- A ring that carries the rear end of a heavy coil spring and hands its force to a grease cylinder passing through it.
- Spring: 200 outside, 120 inside, ground flat. It pushes with 74 kN as fitted and 106 kN at its stop.
- Cylinder: 110 diameter, with a collar of 136 diameter and 10 thick at its rear end. The collar takes the spring's force on its front face.
- Length is scarce: spring and cylinder share one space, so the spring's end may lie at most 25 mm ahead of the cylinder's rear face.
- The frame round it is 254 wide inside.
- Greasy, with some mud; assembled by sliding over the cylinder from the front.
- 120 needed a year.

Laid on top of the collar, a 20 mm ring would put the spring 30 mm ahead of the cylinder's rear face, over the limit. So the collar is sunk into the ring's back, in a recess 136.6 mm across and 10 mm deep. The two end flush, and the spring's end lies only 20 mm ahead of them.

The spring pushes at a mean diameter of 160 mm and the collar answers at 124. That 18 mm lever tries to dish the ring. Spread round it, 106 kN × 18 mm / 2π gives about 175 MPa at the recess's edge, half of what S355 bears. The collar's contact face sees 23 MPa.

The ring is 200 mm outside, like the spring, with a 112 mm bore that slides over the cylinder. The blank is laser-cut from 20 mm plate; a lathe then turns the recess, with a small lead-in at its mouth.

The model, in CadQuery:

```python
"""Spring seat. The grease cylinder's collar lies sunk in its back."""

import cadquery as cq

LEAD_IN = 1
PLATE_T = 20
SLIP = 0.6
SPRING_D = 200
PILOT_D = 110
BARREL_D = PILOT_D
BARREL_COLLAR_D = 136
BARREL_COLLAR_L = 10

SEAT_BORE, SEAT_RECESS = BARREL_D + 2 * LEAD_IN, BARREL_COLLAR_D + SLIP
SEAT_STEP = [(SEAT_RECESS / 2 + LEAD_IN, 0), (SEAT_RECESS / 2, LEAD_IN), (SEAT_RECESS / 2, BARREL_COLLAR_L)]

seat = (
    cq.Workplane("XZ")
    .polyline([
        *SEAT_STEP,
        (SEAT_BORE / 2, BARREL_COLLAR_L),
        (SEAT_BORE / 2, PLATE_T),
        (SPRING_D / 2, PLATE_T),
        (SPRING_D / 2, 0),
    ])
    .close()
    .revolve(360, (0, 0, 0), (0, 1, 0))
)

result = seat
```
